- Frames the service opening in the sloping front of a gas-tight cabinet, through which filters are changed.
- Datum: x from the middle; v up the slope from the floor line.
- Posts: edges at x ±589, front faces flush. Roof at v 1504.7.
- Filter deck: meets the rear face, its top at v 829. Filters up to 1118 mm wide slide out between there and v 1427.
- Access panel: seals on a foam gasket 24 mm wide round the opening, which presses with 0.029 MPa. M5 screws along the gasket's middle, at most 125 mm apart, are undone at each filter change.
- Window wiper: glued on from v 776 to 788, across the width; its lip reaches v 803.
- Four cable glands and a test port: M16, 19 mm hexagons, at v 1484, x −540, −430, −345, −250 and −125.
- Pressure: 500 Pa when gassed.
- Ethanol, bleach.
- 2,000 a year.

The panel's screws are undone at every filter change, so they need real threads in the frame. It is laser cut from 4 mm 304, then drilled and tapped M5 in a jig. Four millimetres gives five turns of thread; 1.5 mm sheet would give fewer than two.

It is one piece, so no weld crosses the gasket's face.

The opening is 1128 × 610 mm, from v 830 to 1440. The widest filter passes with 5 mm on each side, and the sill lies just above the deck.

Each bar is as wide as what sits on it. The sides are 25 mm, for the 24 mm gasket. The lower bar is 55 mm, for gasket and wiper. The upper one is 65 mm, for the gasket and a row of 16.2 mm gland holes above it.

There are 28 screws. The gasket pushes with 85,700 mm² × 0.029 MPa = 2490 N, and the gas with 1.128 × 0.61 m × 500 Pa = 344 N. That makes about 100 N a screw.

CAD program (CadQuery, mm):

```python
"""Front frame. Header and uprights round the service opening."""

from math import cos, radians
import cadquery as cq

T = 1.5
T_TAPPED = 4
SIDES = (-1, 1)  # left, right
SLOPE = 7
COS = cos(radians(SLOPE))
HEIGHT = 1495
ROOF = HEIGHT - T
ZONE = 589
HEADER_V, OPENING_X, OPENING_V = 775, 564, (830, 1440)  # service opening
PANEL_LAP = 24
PANEL_SCREWS = [(x, v) for x in range(-500, 501, 125) for v in (OPENING_V[0] - PANEL_LAP / 2, OPENING_V[1] + PANEL_LAP / 2)] + \
               [(s * (OPENING_X + PANEL_LAP / 2), v) for s in SIDES for v in range(885, 1386, 125)]
GLAND_XS, GLAND_V = (-430, -345, -250, -125), 1484  # motor speed, pressure, motor, outlets
PORT_X = -540  # the plenum is sampled here when the filters are scanned


result = (
    cq.Workplane("XY")
    .moveTo(-ZONE, HEADER_V)
    .rect(2 * ZONE, ROOF / COS - HEADER_V, centered=False)
    .moveTo(-OPENING_X, OPENING_V[0])
    .rect(2 * OPENING_X, OPENING_V[1] - OPENING_V[0], centered=False)
    .pushPoints(PANEL_SCREWS)
    .circle(5 / 2)  # tapped M5
    .pushPoints([(x, GLAND_V) for x in (*GLAND_XS, PORT_X)])
    .circle(16.2 / 2)
    .extrude(-T_TAPPED)
)
```
